Thruster cables, a charging socket and two air couplings pass through the side of a submarine's pressure hull. Design the piece that seats each of them.

Requirements:
- It joins permanently to a 6061 aluminium shell with 520 mm outer radius and 19 mm wall, at a plain 25 mm bore.
- It takes a fitting with an M20 × 1.5 stem, 19 mm long, which seals under a flat flange 30 mm across.
- The fitting's inner end must stay open to the inside of the hull for its wires or air.
- Outside pressure is 2.01 MPa, in sea water.
- Seven are needed a year.

The fitting needs a flat seat and a full-length thread, and a curved 19 mm shell offers neither. A turned boss of 6061-T6, welded to the outside, gives both.

Its body is 40 mm across and its edge is broken by 0.5 mm, so the 30 mm flange has 4.5 mm of flat to spare all round. It stands 19.05 mm high, which takes the whole stem. The M20 × 1.5 thread runs on through the pilot below, so wires or air pass into the hull.

The pilot is 24.94 mm across and 6 mm long. It drops into the 25 mm bore and centres the boss for welding. The sea pushes the boss inward with 2.01 × π × 20² = 2.5 kN. The flat foot touches the curved shell only along its crest, so the weld fills a gap of up to 0.4 mm, seals it and shares that load.

CAD program (OpenSCAD, mm):

```openscad
// Connector boss.

$fn = 96;

T19 = 19.05;
BOSS_H = T19;
CONNECTOR_BOSS_D = 40;
BOSS_PILOT = [25, 6];  // diameter, length

LARGE_THREAD = 20;  // M20 x 1.5

edge = 0.5;  // sharp edges broken
lead = 3;
eps = 0.01;

module half_section() {
    pilot_r = (BOSS_PILOT[0] - 0.06) / 2;
    boss_r = CONNECTOR_BOSS_D / 2;
    polygon([
        [0, -BOSS_PILOT[1]],
        [pilot_r - edge, -BOSS_PILOT[1]],
        [pilot_r, -BOSS_PILOT[1] + edge],
        [pilot_r, 0],
        [boss_r - edge, 0],
        [boss_r, edge],
        [boss_r, BOSS_H - edge],
        [boss_r - edge, BOSS_H],
        [0, BOSS_H]
    ]);
}

module connector_boss() {
    difference() {
        rotate_extrude() half_section();
        translate([0, 0, -BOSS_PILOT[1] - eps])
            cylinder(d = LARGE_THREAD, h = BOSS_H + BOSS_PILOT[1] + lead + eps);
    }
}

connector_boss();
```
